- Closes and steadies the foot of a sliding column tube in a hi-hat stand.
- Datum: the sliding tube's lower end. That tube is 30 mm outside, 27 mm bore, with two opposite 2.5 mm pin holes 8 mm above the datum. The spring pins are 6 mm long, and end just under the tube's surface.
- It runs in a fixed aluminium tube of 32 mm bore.
- A loose split sleeve, 30.1 mm inside and 31.5 mm outside, stands on this piece round the sliding tube. At full height the sleeve meets the clamp above, and this piece then takes the pull.
- A rod's hexagon coupling, 11.5 mm over the corners, must pass through it.
- If the clamp is let go, tube and lower cymbal, about 2 kg, drop on it.
- No rattle, no grease.
- 400 a year.

It has to slide dry on anodised aluminium and take a drop, which suits acetal. At 400 a year a mould wouldn't pay, so it is turned from bar and drilled across.

The lower part is a 31.6 mm flange, 10 mm thick. With 0.4 mm of play it steadies the tube's foot without sticking, and it is the pad that lands when the tube is dropped. Its upper face carries both the tube's end and the loose sleeve.

Above it a 26.7 mm spigot goes 16 mm into the tube, with a 1 mm chamfer to lead it in. The 2.5 mm cross hole sits halfway up, 8 mm from the flange. The wall there is over 6 mm thick, so each pin holds in more than 4 mm of plastic. The 14 mm bore lets the coupling through with 1.2 mm to spare at its corners.

The model, in FreeCAD:

```python
"""Tube plug."""

import FreeCAD as App
import Part
from FreeCAD import Vector

PLAY = 0.2
TUBE_PLAY = 0.3
SPRING_PIN_D = 2.5
LOWER_D, UPPER_D = 35, 30
WALL = 1.5
PLUG_D = UPPER_D - 2 * WALL - TUBE_PLAY
PLUG_T, PLUG_L, PLUG_BORE = 10, 16, 14  # steadies the upper tube's foot

pin_hole = Part.makeCylinder(
    SPRING_PIN_D / 2, 2 * LOWER_D, Vector(-LOWER_D, 0, PLUG_L / 2), Vector(1, 0, 0)
)

foot = Part.makeCylinder(
    (LOWER_D - 2 * WALL - 2 * PLAY) / 2, PLUG_T, Vector(0, 0, -PLUG_T)
)
plug = Part.makeCylinder(PLUG_D / 2, PLUG_L)
top_edges = [e for e in plug.Edges if e.BoundBox.ZMin > PLUG_L - 0.1]
plug = plug.makeChamfer(1, top_edges)
bore = Part.makeCylinder(PLUG_BORE / 2, PLUG_T + PLUG_L + 2, Vector(0, 0, -PLUG_T - 1))

result = foot.fuse(plug).cut(bore).cut(pin_hole)
Part.show(result)
```
